This piece closes the top of our isolation valve and separates vacuum below from compressed air above. Heights are from the valve body's top face.

The body is 90 mm across with a 65 mm bore, and has its own O-ring in that face. A 316L bellows of 0.13 mm foil, 42 mm outside and 28 mm inside, hangs from the bonnet at -6 mm. Vacuum is outside it, room air inside. An 11.96 mm stem slides 16 mm through the middle, in a bush 14 mm outside and 11 mm long with a 20 mm flange, fitted from below.

The air cylinder stands at +16 mm; its bore is 63 mm. Four M4 screws on an 81 mm circle, at 45 degrees to the air fitting, go through its foot and the bonnet into the body. The piston's underside rests at +27 mm. O-rings of 58 x 3 and 12 x 2 mm seal cylinder and stem. Air at 0.5 MPa arrives from the side through an M5 fitting with a 12 mm seat and must get under the piston. Air that leaks past the stem must not build up in the bellows. Yearly quantity: 60.

The bellows decides the metal: its thin 316L foil has to be welded on, so the bonnet is 316L too. An undercut leaves a lip only 0.4 mm thick at the 42 mm land, which melts together with the foil; solid metal would draw the heat away.

Nearly everything is round about the stem, so it is turned, and only ways, ports and screw holes are left for the mill. Below, a 64.9 mm spigot centres it in the body. Above, a 62.9 mm plug enters the cylinder and ends 1 mm under the piston. Its grooves, 58 mm outside and 15.3 mm round the stem, squeeze both O-rings by about 17%.

The 16 mm plate between them has room for the fitting's 12 mm seat in its edge. From there a 4.2 mm hole and a 3 mm way lead up to the piston.

A second way leads from inside the bellows to the opposite edge. It lets the bellows breathe and carries off any leak past the stem. Its 5.5 mm mouth can't hold an M5 fitting, so the air line can't go there by mistake.

The part in CadQuery (millimetres):

```python
"""Valve bonnet."""

import cadquery as cq

CORE = {3: 2.5, 4: 3.3, 5: 4.2, 6: 5, 8: 6.8, 20: 18.5}
CLEAR = {3: 3.4, 4: 4.5, 5: 5.5, 6: 6.6, 8: 9, 12: 13}
LEAD_IN = 0.5  # at the mouth of a seat
BUSH_L = 12
BELLOWS_LAND, LAND_RELIEF = 2, 1.6  # a groove round the land leaves a lip below it that melts together with the bellows' foil
VALVE_D = 90
VALVE_BORE = 65
VALVE_PCD = 81
SPIGOT_PLAY = 0.1
BELLOWS_D = 42
BONNET_SPIGOT, BONNET_T, BONNET_H = 4, 16, 26  # under and over the body's top face
BONNET_LOW = -BONNET_SPIGOT - BELLOWS_LAND
STEM_WAY = 12.2
GUIDE_D = 14
STEM_GROOVE_D = 15.3
STEM_GROOVE_W = 2.65
CYLINDER_BORE = 63
PISTON_RING = 58
PISTON_GROOVE_W = 4
GROOVE_LAND = 3.5  # under each radial seal
AIR_WAY_X, LEAK_WAY_X, WAY_D, LEAK_PORT_D = -23, 12, 3, 5.5
SPOT_FACE_D = 12
SPOT_FACE = 1
FITTING_THREAD = 4


def boss(d, z0, z1, x=0):
    return cq.Workplane("XY", origin=(x, 0, z0)).circle(d / 2).extrude(z1 - z0)


def turned(points):
    """A profile of (radius, z) revolved about the z axis."""
    return cq.Workplane("XZ").polyline(points).close().revolve(360, (0, 0, 0), (0, 1, 0))


def side_hole(d, x0, x1):
    """A hole along x at half the flange's thickness."""
    return cq.Workplane("YZ", origin=(x0, 0, BONNET_T / 2)).circle(d / 2).extrude(x1 - x0)


def sealed_plug(d, foot, top):
    """A plug for the cylinder's bore, with the groove for the O-ring in the bore."""
    rim, low = d / 2, foot + GROOVE_LAND
    return turned([(0, foot), (rim, foot), (rim, low), (PISTON_RING / 2, low), (PISTON_RING / 2, low + PISTON_GROOVE_W), (rim, low + PISTON_GROOVE_W),
                   (rim, top - LEAD_IN), (rim - LEAD_IN, top), (0, top)])


# spigot, bellows' land, flange and plug
bonnet = boss(VALVE_BORE - SPIGOT_PLAY, -BONNET_SPIGOT, 0).faces("<Z").edges().chamfer(LEAD_IN)
bonnet = bonnet.union(boss(BELLOWS_D, BONNET_LOW, 0))
relief = (
    cq.Workplane("XY", origin=(0, 0, -BONNET_SPIGOT - LAND_RELIEF))
    .circle(BELLOWS_D / 2)
    .circle(BELLOWS_D / 2 - LAND_RELIEF)
    .extrude(LAND_RELIEF)
)
bonnet = (
    bonnet.cut(relief)
    .union(boss(VALVE_D, 0, BONNET_T))
    .union(sealed_plug(CYLINDER_BORE - SPIGOT_PLAY, BONNET_T, BONNET_H))
)

# stem way, its O-ring groove and the seat of the guide bush
groove_z = BONNET_T + GROOVE_LAND
guide = turned([(0, BONNET_LOW), (GUIDE_D / 2 + LEAD_IN, BONNET_LOW), (GUIDE_D / 2, BONNET_LOW + LEAD_IN),
                (GUIDE_D / 2, BONNET_LOW + BUSH_L), (0, BONNET_LOW + BUSH_L)])  # H7
bonnet = (
    bonnet.cut(boss(STEM_GROOVE_D, groove_z, groove_z + STEM_GROOVE_W))
    .cut(boss(STEM_WAY, BONNET_LOW, BONNET_H))
    .cut(guide)
)

# screw holes through the flange
screws = (
    cq.Workplane("XY")
    .polarArray(VALVE_PCD / 2, 45, 360, 4)
    .circle(CLEAR[4] / 2)
    .extrude(BONNET_T)
)
bonnet = bonnet.cut(screws)

# air way to the piston
bonnet = (
    bonnet.cut(side_hole(CORE[5], -VALVE_D / 2, AIR_WAY_X + WAY_D / 2))
    .cut(boss(WAY_D, BONNET_T / 2, BONNET_H, AIR_WAY_X))
)

# leak way to the inside of the bellows
bonnet = (
    bonnet.cut(side_hole(LEAK_PORT_D, LEAK_WAY_X - WAY_D / 2, VALVE_D / 2))
    .cut(boss(WAY_D, BONNET_LOW, BONNET_T / 2, LEAK_WAY_X))
)

# spot face and thread of the air fitting
air_seat_x = -VALVE_D / 2 + SPOT_FACE
bonnet = (
    bonnet.cut(side_hole(SPOT_FACE_D, -VALVE_D / 2, air_seat_x))
    .cut(side_hole(5, air_seat_x, air_seat_x + FITTING_THREAD + 2))
)

result = bonnet
```
